At each end of a rover's two axles, this part joins the axle tube to the steered knuckle. Measure from the crossing of kingpin and axle lines. The 20 mm tube ends 22 mm inboard, and a 10 x 19 x 5 mm bearing for the drive shaft sits just outboard of it. The tube has two M3 threads, above and below, 27 mm inboard. The knuckle is 31 mm high and swings 31 degrees each way. Its steering arm points away from the frame; swung inboard, the arm, 11.5 mm thick where it touches, must stop against this part at 31 degrees. On its top and bottom stand brass kingpin bushes, 4.95 mm in diameter and 5.1 mm long under an 8 mm flange. A suspension ball on an M4 screw butts against this part 44 mm inboard, 19 mm toward the frame and 12 mm below the axle line. The tyre pushes up with 66 N, 52 mm outboard. Left and right corners are needed in equal number, eight pieces a year in all, for dusty ground.

The knuckle has to be held above and below, so this is a C: a block with two jaws. I mill it from solid 6061-T6.

The jaws are 12 mm wide and 4.7 mm thick, with 31.6 mm between them. If one jaw takes all 66 N at 15.1 mm from the block, bending and pull together give about 24 MPa. The bushes are 0.1 mm longer than the jaw's outer face needs, so their brass flanges take the thrust before knuckle and jaw touch.

Tube socket and bearing seat are bored from the same end, so they are in line. The tube enters 22 mm and is held by two M3 screws in deep counterbores. A 16 mm lip stops the bearing.

The 8 mm ear has two M4 holes, 12 mm above and below the axle line. Turned over, the same part fits the other side, which saves a second program and fixture.

CAD program (build123d, mm):

```python
"""Carrier. The origin is the crossing of kingpin and axle lines; Z points outboard along the axle, Y lies along the kingpin, and -X points toward the frame."""

from build123d import *

M3_CLOSE = 3.1
M4_CLOSE = 4.1
LEAD_IN = 0.3
SEAT = 0.012  # comes off the bearing's seat: M7
BEARING_6800 = (10, 19, 5, 12.9)
KNUCKLE_H = 31
KNUCKLE_FLAT = 12
CARRIER_BACK, CARRIER_FACE, CARRIER_W, CARRIER_H, CARRIER_GAP = -44, -15.1, 28, 41, KNUCKLE_H + 0.6
CARRIER_SOCKET, CARRIER_LIP, CARRIER_SCREW_Z, CARRIER_CBORE = 22, 16, -27, 6.5
EAR_AT, EAR_R, EAR_T = (-19, 12), 5, 8  # two holes, so that one carrier serves both sides
BUSH_D = 5
TUBE_D = 20
DOWN = (Align.CENTER, Align.CENTER, Align.MAX)


def hole(d, depth, lead=LEAD_IN):
    """A hole down from each location, with a lead-in chamfer."""
    Cylinder(d / 2, depth, align=DOWN, mode=Mode.SUBTRACT)
    if lead:
        Cone(d / 2, d / 2 + lead, lead, align=DOWN, mode=Mode.SUBTRACT)


def facing(origin, way):
    return Plane(origin, z_dir=way).location


w, h, flat = CARRIER_W / 2, CARRIER_H / 2, KNUCKLE_FLAT / 2
with BuildPart() as carrier:
    with BuildSketch(Plane.XY.offset(CARRIER_BACK)):
        upper = [(w, 9), (flat, h), (-flat, h), (-w, 9)]
        Polygon(*upper, *((x, -y) for x, y in reversed(upper)), align=None)
    extrude(amount=CARRIER_FACE - CARRIER_BACK)
    with BuildSketch(Plane.XY.offset(CARRIER_BACK)) as ear:
        tip, reach = EAR_AT[0] - EAR_R, EAR_AT[1] + EAR_R
        Polygon((-flat, h), (tip, reach), (tip, -reach), (-flat, -h), align=None)
        fillet(ear.vertices().group_by(Axis.X)[0], EAR_R)
    extrude(amount=EAR_T)
    with BuildSketch(Plane.XZ.offset(CARRIER_GAP / 2), Plane.XZ.offset(-h)):
        Circle(flat)
        Rectangle(2 * flat, -CARRIER_FACE, align=(Align.CENTER, Align.MAX))
    extrude(amount=h - CARRIER_GAP / 2)
    with Locations(facing((0, 0, CARRIER_BACK), (0, 0, -1))):
        hole(TUBE_D, CARRIER_SOCKET, 0.5)
        hole(BEARING_6800[1] - SEAT, CARRIER_SOCKET + BEARING_6800[2], 0)
        hole(CARRIER_LIP, CARRIER_FACE - CARRIER_BACK, 0)
    with Locations(*(facing((EAR_AT[0], way * EAR_AT[1], CARRIER_BACK), (0, 0, -1)) for way in (1, -1))):
        hole(M4_CLOSE, EAR_T)
    with Locations(*(facing((0, way * h, 0), (0, way, 0)) for way in (1, -1))):
        hole(BUSH_D, h)
    with Locations(*(facing((0, way * h, CARRIER_SCREW_Z), (0, way, 0)) for way in (1, -1))):
        hole(6, CARRIER_CBORE, 0)
        hole(M3_CLOSE, h, 0)

result = carrier.part
```
